Straight bars join the leg brackets along both sides of a small walking robot, steadying the brackets and serving as handholds. Each bar is caught between two facing blind sockets, 4.3 mm in diameter and 6 mm deep, whose mouths are 64 mm apart on one line; nothing else holds it, and the second bracket is pushed on over the bar's free end. Somebody may lift the whole 1.5 kg robot by the middle of a single bar, with wet gloves and in snow, and 240 bars are needed a year.

Lifting the robot by one bar puts 15 N at the middle of a 64 mm span: 15 × 64 / 4 = 240 N mm. A 4 mm aluminium tube with 0.5 mm wall has a section modulus of 4.3 mm³, so it sees 56 MPa, well within what 6061-T6 bears. A solid bar would weigh more than twice as much for strength that isn't needed.

The tube is sawn from stock and painted. At 4 mm it has 0.15 mm of play all round in its sockets.

The socket floors are 76 mm apart and the bar is 75.2 mm long. The 0.8 mm of play lets the second bracket seat on the hull before the bar touches bottom. Pushed fully to one side, the bar still sits 5.2 mm deep at the other end.

The part in FreeCAD (millimetres):

```python
"""Side rail."""

import FreeCAD as App
import Part
from FreeCAD import Vector

ROD_D = 4
ROD_WALL = 0.5
ROD_SEAT = 6
ROD_PLAY = 0.8
POST_X = 74
MOUNT_HALF = 10
ROD_LENGTH = POST_X - MOUNT_HALF + 2 * ROD_SEAT - ROD_PLAY

rod = Part.makeCylinder(ROD_D / 2, ROD_LENGTH)
bore = Part.makeCylinder(ROD_D / 2 - ROD_WALL, ROD_LENGTH + 2, Vector(0, 0, -1))

result = rod.cut(bore)
Part.show(result)
```
